Design the main beam of a tailplane that spans two fins. Requirements:

- The outer faces of the tailplane's two end plates, 6.35 mm thick, lie 1,198.8 mm apart and bear flat on the fins. The beam joins the plates for good.
- Six ribs stand on it, 170, 370 and 555 mm to each side of the middle. They are cut to suit the beam, and must not turn on it.
- Room inside the skins: 37 mm deep over a width of 26 mm.
- Load: 550 N spread along the span, up or down.
- Outdoor use on an aircraft, so mass counts.
- 24 a year.

Taken as resting on both fins, the beam bends with 550 x 1.2 / 8 = 82 N m. A square tube of 25.4 mm with a 2.1 mm wall has a section modulus of 1,406 mm³, so it sees 59 MPa. 6061-T6 carries that easily at mid-span, and it can be welded to the end plates, where the heat softens it: even ends held rigid would see only 550 x 1.2 / 12 = 55 N m, or 39 MPa.

The square section keys ribs and plates against turning without pins or screws. It also leaves the skins clear above and below.

It is stock tube, sawn to 1,197.8 mm and left without a single hole. Each end stops 0.5 mm inside the plate's outer face, so the tube cannot stand proud against the fin. The ribs have to be threaded on before the second plate is welded.

The model, in CadQuery:

```python
"""Stabilizer spar. Square, so that ribs and end plates can't turn on it; the ribs wait at its middle while the plates are welded on.

Drawn along Z from one end at z = 0, so the middle of the span lies at z = 598.9."""

import cadquery as cq

STAB_END = 599.4
TAIL_SPAR_D = 25.4
STAB_SPAR_WALL = 2.1

d = TAIL_SPAR_D
wall = STAB_SPAR_WALL
length = 2 * (STAB_END - 0.5)

result = (
    cq.Workplane("XY")
    .rect(d, d)
    .rect(d - 2 * wall, d - 2 * wall)
    .extrude(length)
)
```
